- Job: houses three poles of a 690 V, 250 A changeover switch and carries it on the mounting plate (M6 screws, 11 mm washers).
- Datum: module's middle on the plate; z outward. Poles at x −36, 0, 36, each alike up and down.
- Bar 22 × 4: underside z 11, |y| 10.5–61.5; 18 wide at |y| 17.7–21.3; 3 mm screw at |y| 31. The contacts press on it at |y| 16.
- Clamp box 28 × 21 at |y| 51, back z 7.5; tightened to 10 N m; 185 mm² cable.
- Arc chute 24.4 wide, |y| 21.2–37.7, on the bar. Gas must leave at the cable end.
- Contact carrier 27.5 × 12 slides 8 mm in z. Its beam joins the poles through the walls right of x −36: |y| to 6, down to z 33.6, and to z 31.6 at its pin bosses, 10 wide at x −18 and 55.4.
- Opening springs, 8 outside, stand on the floor under the carrier, one at each pole's middle.
- Cam slide crosses walls right of x −36: |y| to 10.3, above z 29.3.
- Front plate: screw bosses at x ±18, y ±30.5, z 49.5, driven from behind; bulkheads |y| to 34.7.
- Covers rest at z 68.5.
- Next module hooks over the right wall: necks 3.5 wide, y ±24, down to z 31.5.
- 20,000 a year.

The base must insulate, resist arcs and hold many pieces in place without fasteners, so it is moulded in flame-retardant glass-filled polyamide. Everything drops in from the front, so the chambers open that way, with 0.5 degrees of draft and a 2.5 mm floor. Two slides form the cable collars, entries and ducts at the ends.

Ribs do the locating. They key into each bar's notches, stop the clamp box from turning at 10 N m, and guide the carrier. Seats under the bars take the contact force. Blind bosses keep the bar screws off the mounting plate.

Each arc chamber gets a duct 17 × 3 under its terminal, so the gas leaves at the cable end. Four tubes sink the front plate's screw heads deep behind a 3 mm web. Four lugs, 3 thick with side ribs, have slots of 8.5 × 6.6 for the M6 screws. Notches in the walls let the carrier's beam, the cam slide, the bulkheads and the next module's hooks through.

The part in CadQuery (millimetres):

```python
"""Three-pole base."""

from math import radians, tan
import cadquery as cq

DRAFT, WALL = 0.5, 2.5
SLOPE = tan(radians(DRAFT))
BODY_W = 112
PITCH = 36
BODY_H, PANEL_H, DEPTH, STEP = 128, 88.5, 75.5, 4.5
RIM = DEPTH - STEP - WALL
TRIPLE = (-PITCH, 0, PITCH)
COLLAR_W, COLLAR_H, COLLAR_WALL = 30.5, 10.5, 1.8
COLLAR_FRONT, COLLAR_BACK, COLLAR_BULGE = 63, 12, 5
ENTRY_W, ENTRY_FRONT = 23, 39.5
RIDGE_W, RIDGE_D, RIDGE_H, RIDGE_Z = 21, 6, 2.5, 53
LUG_W, LUG_T, LUG_RIB, LUG_TOP, LUG_HOLE_Y = 18, 3, 3, 89.5, 83
LUG_SLOT = 8.5, 6.6  # M6 socket cap screw, ISO 4762, on a washer of 11, ISO 7092
TERMINAL_Y = 51
CHAMBER_W, CHAMBER_H, RIB = 33.7, 124.3, 2.2
DECK, DECK_H, GUIDE_Z, GUIDE_H = 49.5, 70, 29, 21.3  # notches for the front plate's bulkheads and the cam slide
TUBE_Y, HOOK_Y, HOOK_Z, HOOK_NECK = 30.5, 24, 31.5, 3.5
DUCT_W, DUCT_H, DUCT_Z = 17, 3, 3.8
BAR_W = 22
BAR_NECK = 18
BAR_Z = 11
BAR_SCREW_Y = 31
TIP_Y = 16
BOX_W, BOX_H, BOX_L, BOX_BACK, BOX_FRONT = 28, 42, 21, 3.5, 10.5  # opens to 21, for a 185 mm2 cable, IEC 60228
BOX_Z = BAR_Z - BOX_BACK
CLAMP_Z = BOX_Z + BOX_H - BOX_FRONT
CHUTE_W = 24.4
CHUTE_L = 16.5
CHUTE_Y = 21.2
KEY_RIB, BARRIER_Y = 3.3, CHUTE_Y + CHUTE_L + 0.15 + RIB / 2
CARRIER_H = 12
CARRIER_ROOF = 41.5
CENTRE = [(0, 0)]


def four(x, y, about=(0,)):
    """A place and its mirror images, about each of the given x."""
    return sorted({(x0 + i * x, j * y) for x0 in about for i in (1, -1) for j in (1, -1)})


def blocks(places, w, h, z0, z1, r=0, on="XY"):
    """Drafted ribs, pads or pockets, w x h at z0."""
    plan = cq.Workplane(on).workplane(offset=z0).pushPoints(places).rect(w - 2 * r, h - 2 * r)
    if r:
        plan = plan.offset2D(r)
    return plan.extrude(z1 - z0, taper=DRAFT)


def rounds(places, d, z0, z1):
    """Drafted bosses or cored holes, d across at z0."""
    height = abs(z1 - z0)
    cone = cq.Solid.makeCone(d / 2, d / 2 - height * SLOPE, height, cq.Vector(0, 0, 0), cq.Vector(0, 0, z1 - z0))
    return cq.Workplane("XY", origin=(0, 0, z0)).pushPoints(places).eachpoint(lambda loc: cone.moved(loc))


def holes(places, d, z0, z1):
    return cq.Workplane("XY", origin=(0, 0, z0)).pushPoints(places).circle(d / 2).extrude(z1 - z0)


def collar(x, inset, width, front, z0, z1, draft=DRAFT):
    """The room inside a cable collar, or its outside: a rectangle with a bowed back."""
    radius = ((COLLAR_W / 2) ** 2 + COLLAR_BULGE**2) / (2 * COLLAR_BULGE)
    centre = COLLAR_BACK - COLLAR_BULGE + radius
    plane = cq.Workplane("XZ", origin=(x, -z0, 0))
    bow = plane.center(0, centre).circle(radius - inset).extrude(z1 - z0, taper=draft)
    behind = plane.rect(width + 10, 2 * centre).extrude(z1 - z0).cut(bow)
    return plane.center(0, front / 2).rect(width, front).extrude(z1 - z0, taper=draft).cut(behind)


def cable_end(poles, lugs):
    """What stands on a base's lower end: collars, ridges and lugs."""
    face = BODY_H / 2
    end = cq.Workplane("XY")
    for x in poles:
        end = end.union(collar(x, 0, COLLAR_W, COLLAR_FRONT, face, face + COLLAR_H))
    for x in lugs:
        lug = (
            cq.Workplane("YZ", origin=(x, 0, 0))
            .polyline([(-face, 0), (-LUG_TOP, 0), (-LUG_TOP, 5), (-face - COLLAR_H, COLLAR_BACK - 1.2), (-face, COLLAR_BACK)])
            .close()
            .extrude(LUG_W, both=True)
            .intersect(blocks([(x, 0)], LUG_W + 0.2, 40, face, LUG_TOP, on="XZ"))
            .cut(blocks([(x, LUG_T + 10)], LUG_W - 2 * LUG_RIB, 20, LUG_TOP, face, on="XZ"))
            .cut(cq.Workplane("XY", origin=(x, -LUG_HOLE_Y, 0)).slot2D(*LUG_SLOT, 90).extrude(LUG_T + 1))
        )
        end = end.union(lug)
    for x in poles:
        end = end.cut(collar(x, COLLAR_WALL, COLLAR_W - 2 * COLLAR_WALL, RIM, face + COLLAR_H, face))
    for x in poles:
        ridge = blocks([(x, RIDGE_Z)], RIDGE_W, RIDGE_D, face, face + RIDGE_H, on="XZ")
        end = end.union(ridge.edges("|X and <Y").fillet(1))
    return end


def base_shell(poles, width, lugs):
    """A base with its chambers, ribs and cable ends."""
    recess, screws = (BODY_H - PANEL_H) / 2 + 1, four(0, BAR_SCREW_Y, poles)
    foot = width / 2 - RIM * SLOPE
    base = (
        cq.Workplane("XZ")
        .polyline([(-foot, 0), (foot, 0), (width / 2, RIM), (-width / 2, RIM)])
        .close()
        .extrude(BODY_H / 2, both=True)
        .cut(blocks(four(0, 0, poles), CHAMBER_W, CHAMBER_H, RIM, WALL, r=1.2))
        .union(blocks(four(0, TERMINAL_Y), width - 2, BOX_L + 2.5, WALL - 1, BOX_Z))
    )
    # Ribs that guide the carrier, hold bar, chute and box, and wall the terminal off: from x, at y, thick, up to z
    for x, y, t, z in [
        (BAR_W / 2 + WALL + 0.4, 0, RIB + 0.8, CARRIER_ROOF),
        (BAR_W / 2 + 0.5, CARRIER_H / 2 + 0.15 + RIB / 2, RIB, GUIDE_Z),
        (BAR_NECK / 2 + 0.15, CHUTE_Y - 0.05 - KEY_RIB / 2, KEY_RIB, GUIDE_Z),
        (CHUTE_W / 2 + 0.1, TUBE_Y, RIB, GUIDE_Z),
        (BAR_W / 2 + 0.15, BARRIER_Y, RIB, RIM),
        (BOX_W / 2 + 0.1, TERMINAL_Y - 7, WALL, CLAMP_Z),
        (BOX_W / 2 + 0.1, TERMINAL_Y + 7, WALL, CLAMP_Z),
    ]:
        base = base.union(blocks(four((x + 17.5) / 2, y, poles), 17.5 - x, t, WALL, z))
    base = (
        base.cut(blocks(four(0, PANEL_H / 2 + 15), width + 10, 30, 0, STEP))
        .union(blocks(four(0, (BODY_H - recess) / 2, poles), DUCT_W + 6, recess, STEP, 0))  # floors of the ducts, which also brace the lugs
        .union(blocks(four(0, TIP_Y - 1, poles), 14, RIB, WALL, BAR_Z))  # seats of the bars
        .union(blocks(four(0, BARRIER_Y, poles), CHAMBER_W + 1, RIB, WALL, BAR_Z))  # seats that also part the terminals from the arc gas
        .union(rounds(screws, 7.5, WALL, BAR_Z))  # blind bosses for the bars' screws
        .cut(rounds(screws, 2.5, BAR_Z, WALL))
        .union(rounds(four(0, 0, poles), 4.5, WALL, WALL + 3))  # seats of the opening springs
    )
    end = cable_end(poles, lugs)
    base = base.union(end).union(end.mirror("XZ"))
    # The cable entries through both end walls
    for x in poles:
        entry = collar(x, COLLAR_WALL + 0.4, ENTRY_W, ENTRY_FRONT, BODY_H / 2, BODY_H / 2 - 2.9, draft=0)
        base = base.cut(entry).cut(entry.mirror("XZ"))
    # Each arc chamber's own way out, under its terminal and away from the operator
    for x in poles:
        duct = blocks([(x, DUCT_Z)], DUCT_W, DUCT_H, BODY_H / 2, BARRIER_Y - 1.5, on="XZ")
        base = base.cut(duct).cut(duct.mirror("XZ"))
    return base


LUGS, TUBES = (-PITCH / 2, PITCH / 2), four(PITCH / 2, TUBE_Y)

result = (
    base_shell(TRIPLE, BODY_W, LUGS)
    .union(rounds(TUBES, 11, WALL, DECK))
    # Room in the three-pole base's walls for bulkheads, cam slide, the carrier's beam and the next module's hooks
    .cut(blocks(CENTRE, 2 * BODY_W, DECK_H - 0.4, RIM, DECK))
    .cut(blocks([(BODY_W / 2 - PITCH / 2, 0)], BODY_W + PITCH, GUIDE_H, DECK, GUIDE_Z))
    .cut(blocks([(BODY_W / 2, y) for y in (HOOK_Y, -HOOK_Y)], 10, HOOK_NECK + 0.4, DECK, HOOK_Z))
    .cut(rounds(TUBES, 8, 0, DECK - 3))
    .cut(holes(TUBES, 3.9, DECK - 3, DECK))
)
```
